This is the swinging half of the fold in a drone's arm. Measure x outward along the arm from the plane where the halves meet, y sideways, z up.

The fixed half meets it at x = 0 on a face 45.5 mm across. Its two cheeks stand 5 mm past that plane, beyond y = 13 and within z = ±10, with a 10.2 mm slot between them, 7 mm deep behind the plane. A 4 mm upright pin passes through at x = 0, y = 17. The arm folds 120 degrees and stops on a bevel in the slot, 5 mm from the pin's axis.

A lock sleeve, bored 45.6 mm, pulls inward at x = 14 with a lip open to 40.4 mm. Undone, it slides out to x = 59. The arm tube, 40 x 37 mm, starts at x = 14 and has 3.1 mm holes above and below at x = 63. A 13 mm bundle of leads runs through the middle.

Lift bends the joint with 29 N m. Make 2,400 a year for outdoor use.

Nearly every working surface is round about the arm's axis, so I turn the part from 7075-T6 and mill only the hinge end. Spigot, shoulder and guide come from one chucking, which keeps the tube square to the shoulder that the sleeve pulls on.

The neck is 45.5 mm across and 14 mm long; its step down to the tube is the shoulder for the sleeve's lip. A 10 mm tongue fits the slot with 0.1 mm each side. Pockets beside it, 10.5 mm deep, make room for the cheeks as the arm swings. The tongue's back is flat, 5 mm from the pin, and lands on the bevel at 120 degrees.

The spigot is 36.9 mm across, which leaves a glue gap in the tube. It is 56 mm long because the tube's screws must sit beyond the slid-back sleeve. With a 29 mm bore, 29 N m stresses it to under 10 MPa. The bore narrows to 26 mm at the fold, and its mouth is flared and chamfered for the moving leads.

The model, in OpenSCAD:

```openscad
// Outer hinge. The swinging half: a tongue, the shoulder for the sleeve's lip, and a spigot

$fn = 96;
eps = 0.01;

BOND = 0.1;
ARM_BORE = 37;
NECK_D = 45.5;
HINGE_BORE = 26;
SPIGOT_BORE = 29;
BORE_EDGE = 0.8;
BORE_EDGE_FROM = 45;
BORE_FLARE = 2;
OUTER_NECK = 14;
OUTER_SPIGOT = 56;
OUTER_END = OUTER_NECK + OUTER_SPIGOT;
OUTER_SCREW_X = 63;
PIN_D = 4;
PIN_Y = 17;
LUG_L = 5;
LUG_EDGE = 1.5;
TONGUE_W = 10;
POCKET_DEEP = 10.5;
POCKET_Y = 9;
STOP_OFF = 5;  // from the pin to the tongue's flat back, and to the bevel that it meets when folded
SLEEVE_D = 52;

// Stands a profile's XY in the YZ plane, with its Z along X.
module along_x() {
    rotate([90, 0, 90]) children();
}

// A solid of revolution about X from its half section: (length, radius).
module turned(points) {
    along_x()
        rotate_extrude()
            polygon([for (p = points) [p[1], p[0]]]);
}

SPIGOT_R = (ARM_BORE - BOND) / 2;
OUTER_OUTSIDE = [
    [OUTER_END, SPIGOT_R - 0.8],
    [OUTER_END - 0.8, SPIGOT_R],
    [OUTER_NECK, SPIGOT_R],
    [OUTER_NECK, NECK_D / 2 - 0.5],
    [OUTER_NECK - 0.5, NECK_D / 2],
    [LUG_EDGE - LUG_L, NECK_D / 2],
    [-LUG_L, NECK_D / 2 - LUG_EDGE]
];
OUTER_INSIDE = [
    [-LUG_L, HINGE_BORE / 2 + BORE_FLARE],
    [BORE_FLARE - LUG_L, HINGE_BORE / 2],
    [POCKET_DEEP, HINGE_BORE / 2],
    [POCKET_DEEP + 4, SPIGOT_BORE / 2],
    [OUTER_END - 0.8, SPIGOT_BORE / 2],
    [OUTER_END, SPIGOT_BORE / 2 + 0.8]
];

// The chamfer between a hinge half's face and its bore, which the leads slide over; it runs out beside the lugs.
module bore_edge() {
    along_x()
        rotate([0, 0, BORE_EDGE_FROM])
            rotate_extrude(angle = 360 - 2 * BORE_EDGE_FROM)
                translate([HINGE_BORE / 2 - BORE_EDGE, 0])
                    circle(2 * BORE_EDGE, $fn = 4);
}

difference() {
    turned(concat(OUTER_OUTSIDE, OUTER_INSIDE));

    // the face, then room for the cheeks
    for (cut = [[0, -SLEEVE_D / 2], [POCKET_DEEP, POCKET_Y]])
        translate([-LUG_L - eps, 0, 0])
            along_x()
                linear_extrude(cut[0] + LUG_L + eps)
                    difference() {
                        translate([cut[1], -SLEEVE_D / 2])
                            square(SLEEVE_D);
                        translate([0, -TONGUE_W / 2])
                            square([SLEEVE_D, TONGUE_W]);
                    }

    // the tongue's flat back
    translate([POCKET_DEEP - SLEEVE_D, PIN_Y + STOP_OFF, -TONGUE_W / 2 - eps])
        cube([SLEEVE_D, STOP_OFF, TONGUE_W + 2 * eps]);

    bore_edge();

    translate([0, PIN_Y, 0])
        cylinder(d = PIN_D, h = SLEEVE_D, center = true);

    translate([OUTER_SCREW_X, 0, 0])
        cylinder(r = 1.5, h = SLEEVE_D, center = true);  // M3
}
```
